Each foundry robot leaves with its own calibration figures, and this plate carries them on the forearm, where a service engineer can read them. It sits on a flat cast pad 62 mm wide, held by one M6 × 10 socket screw whose thread is in the middle of the pad's width and 38 mm from its nearer end. The screw's hole goes right through the 14 mm wall into the forearm tube, where the wrist's motor leads run and which has to stay tight to IP67. The place is hosed down and gets die spray and warm air, there is no mechanical load, and 400 a year are needed.

Figures have to stay readable for the robot's life, so the plate is stainless steel 304, which doesn't rust under its paint when it gets scratched.

It is cut by laser from 2 mm sheet, stiff enough to lie flat under a single screw. At 50 × 46 mm it leaves about 6 mm of pad on either side and stays about 15 mm from the pad's end. The screw goes through the middle, and its 10 mm head leaves bands 20 mm high above and below for the marking.

One screw lets the plate turn if it comes loose. The turning does no harm, but wash water can then get past the thread to the leads in the tube. So the screw is fitted with thread locker all round its thread, which also seals it, and if the plate is ever found to turn, the screw is taken out, cleaned and locked afresh. The corners have a 5 mm radius and the edges are tumbled, because people wipe the plate with a glove or a bare hand.

The part in OpenSCAD (millimetres):

```openscad
// Calibration plate. Its back lies on the pad at z = 0; x runs across the pad's width and points up with the forearm level and axis 4 at zero.

$fn = 96;

MARK = [50, 46];  // calibration plate
MARK_RADIUS = 5;
MARK_SHEET = 2;
CLEARANCE = 6.6;  // M6
eps = 0.01;

module oblong(size, radius) {
    offset(r = radius)
        square([size.x - 2 * radius, size.y - 2 * radius], center = true);
}

difference() {
    linear_extrude(height = MARK_SHEET)
        oblong(MARK, MARK_RADIUS);

    // Calibration plate screw
    translate([0, 0, -eps])
        cylinder(d = CLEARANCE, h = MARK_SHEET + 2 * eps);
}
```
